- A blue strip that runs over the top of a toy robot's white head and down behind. This is the rear half; a front half meets it at the head's seam.
- Heights are above the floor, depths behind the seam plane.
- It lies on a band raised 2 mm over the head's skin. That skin is 33 deep at height 308, 28 at 317, 20 at 324 and 7 at 328.
- At the back the band begins at height 310.6, where it is 27 wide, and it widens to about 33 at the top. Some white must show on both sides.
- A 4.2 mm hole on the head's axis, right in the seam, is there to locate both halves.
- The head must still open at its seam.
- Handled, dropped and picked at by children. 100,000 a year.

Paint on a ridge that children rub would wear through, so the strip is its own moulding in blue ABS. It is 1.3 mm thick and follows the band with a 0.18 mm gap for solvent cement.

It is 24 mm wide at the back, so at least 1.7 mm of the white band shows on each side. Its lower end is at height 312, where it lies on the band with 1.4 mm of white below it. At height 309 it would reach 1.6 mm past the end of the band. The overhang would stand 2.2 mm off the head's skin, and a child could get a fingernail under it and pry the strip off.

The piece stops 0.05 mm short of the seam. With the same on the front half, the two never hold the head shut. Each half carries half of a 3.8 mm peg, and the two halves share the one hole; that places the top of the strip while the cement sets. The strip can still turn about the round peg, and 3.5° would hide the white on one side at the lower end, so a fixture must keep its front edge parallel to the seam until then. The tool opens upward, and its parting follows the curve of the head.

The model, in FreeCAD, doesn't include the fixture:

```python
"""Crest back."""

import math
import FreeCAD as App
import Part
from FreeCAD import Vector

WALL = 2
DRAFT = 1
SKIN_DRAFT = 2
FIT = 0.1
TRIM = 1.3
SEAT = 0.18
STATIONS = 22
PEG_D = 4
FRONT = -1
BACK = 1


def tan(degrees):
    return math.tan(math.radians(degrees))


def face(points):
    return Part.Face(Part.makePolygon(points + points[:1]))


def solid(faces):
    skin = Part.Compound(faces)
    skin.sewShape()
    return Part.Solid(skin.Shells[0])


def pad(points, root, tip):
    """An outline extruded from root to tip, its sides leaning in by the draft."""
    lean = (tip - root) * tan(DRAFT)
    low = [Vector(x, y, root) for x, y in points]
    high = [Vector(x - math.copysign(lean, x), y, tip) for x, y in points]
    sides = [face([low[k - 1], low[k], high[k], high[k - 1]]) for k in range(len(points))]
    return solid([face(low), face(high)] + sides)


def post(tip, root, d):
    """A drafted post or core pin, d across at its tip."""
    return Part.makeCone(d / 2, d / 2 + (root - tip) * tan(DRAFT), root - tip, Vector(0, 0, tip))


def faired(rows, count):
    """Rows at even steps, on curves that pass through the given ones and never overshoot them."""
    steps = [math.hypot(b[0] - a[0], max(abs(v - u) for u, v in zip(a[1:-1], b[1:-1]))) for a, b in zip(rows, rows[1:])]
    rates = [[(v - u) / h for u, v in zip(a, b)] for a, b, h in zip(rows, rows[1:], steps)]
    slopes = [rates[0], *([2 * p * q / (p + q) if p * q > 0 else 0 for p, q in zip(a, b)] for a, b in zip(rates, rates[1:])), rates[-1]]
    out = []
    for i in range(count):
        s, k = i * sum(steps) / (count - 1), 0
        while k < len(steps) - 1 and s > steps[k]:
            s, k = s - steps[k], k + 1
        t, h = s / steps[k], steps[k]
        out.append([(1 + 2 * t) * (1 - t) ** 2 * a + t * (1 - t) ** 2 * h * p + t * t * (3 - 2 * t) * b + t * t * (t - 1) * h * q
                    for a, b, p, q in zip(rows[k], rows[k + 1], slopes[k], slopes[k + 1])])
    return out


def stations(rows, over):
    """The sections of the face that lies over the skin."""
    fine, out = faired(rows, 600), []
    for r in faired(rows, 60):
        s = r[0] - over * (1 - 2 * (r[0] - rows[0][0]) / (rows[-1][0] - rows[0][0]))
        near = [(f, math.sqrt(max(over ** 2 - (f[0] - s) ** 2, 0))) for f in fine if abs(f[0] - s) <= over + 1e-6]
        out.append((s, *(max(f[i] + d for f, d in near) for i in (1, 2, 3)), r[4]))
    return faired(out, STATIONS)


def sections(table, way):
    """Half sections through rows: (height, half width, depth at the front and at the back, fullness).
    A fullness of 0.55 gives an ellipse, 1 a rounded square. The sides lean in by the draft, the ends by half of it."""
    curves = []
    for k, (s, half, front, back, full) in enumerate(table):
        p, q = table[max(k - 1, 0)], table[min(k + 1, STATIONS - 1)]
        steep = min(math.hypot(1, abs(q[1] - p[1]) / (q[0] - p[0])), 3)
        high = back if way == BACK else front
        waist = half - tan(SKIN_DRAFT) * steep * full * high
        tilt = tan(SKIN_DRAFT / 2) * (1 - 2 * (s - table[0][0]) / (table[-1][0] - table[0][0]))
        side = [(half, 0), (waist, full * high), (full * waist, high)]
        poles = [Vector(v, way * w, s + tilt * w) for v, w in side + [(-v, w) for v, w in reversed(side)]]
        curve = Part.BSplineCurve()
        curve.buildFromPolesMultsKnots(poles[::way], (4, 2, 4), (0, 1, 2), False, 3)
        curves.append(curve.toShape())
    return curves


def whole(rows, over):
    """Front and back of a sculpted body in one."""
    table = stations(rows, over)
    wires = [Part.Wire(list(halves)) for halves in zip(sections(table, FRONT), sections(table, BACK))]
    shell = Part.makeLoft(wires, False, False, False, 8)
    # each half of the two ends is closed across its chord
    ends = [e for e in shell.Edges if abs(e.Vertexes[0].Z - e.Vertexes[-1].Z) < 1e-3]
    caps = [Part.Face(Part.Wire([e, Part.makeLine(e.Vertexes[0].Point, e.Vertexes[-1].Point)])) for e in ends]
    return solid(shell.Faces + caps)


# height, half width, front, back, fullness
HELMET = ((268, 29.5, 33, 31, 0.6), (271, 32.5, 36, 34.5, 0.6), (285, 33, 37, 36, 0.6), (298, 32.5, 35, 36, 0.58), (308, 30, 30.5, 33, 0.57),
          (317, 25, 24.5, 28, 0.57), (324, 17, 16.5, 20, 0.57), (328, 6, 6, 7, 0.57))
BAND_H = 2
CREST, CREST_Z = [(11.5, -18), (12, 40), (-12, 40), (-11.5, -18)], 312  # the lower end lies on the band, which begins at 310.6


def crest_body(inset):
    return whole(HELMET, BAND_H + SEAT + TRIM - inset)


crest = crest_body(0).common(pad(CREST, CREST_Z, 340))
crest = crest.cut(crest_body(TRIM))
crest = crest.fuse(post(325, 330.8, PEG_D - 0.2))
crest = crest.cut(Part.makeBox(800, 400, 800, Vector(-400, FIT / 2 - 400, -400)))

result = crest.removeSplitter()
Part.show(result)
```
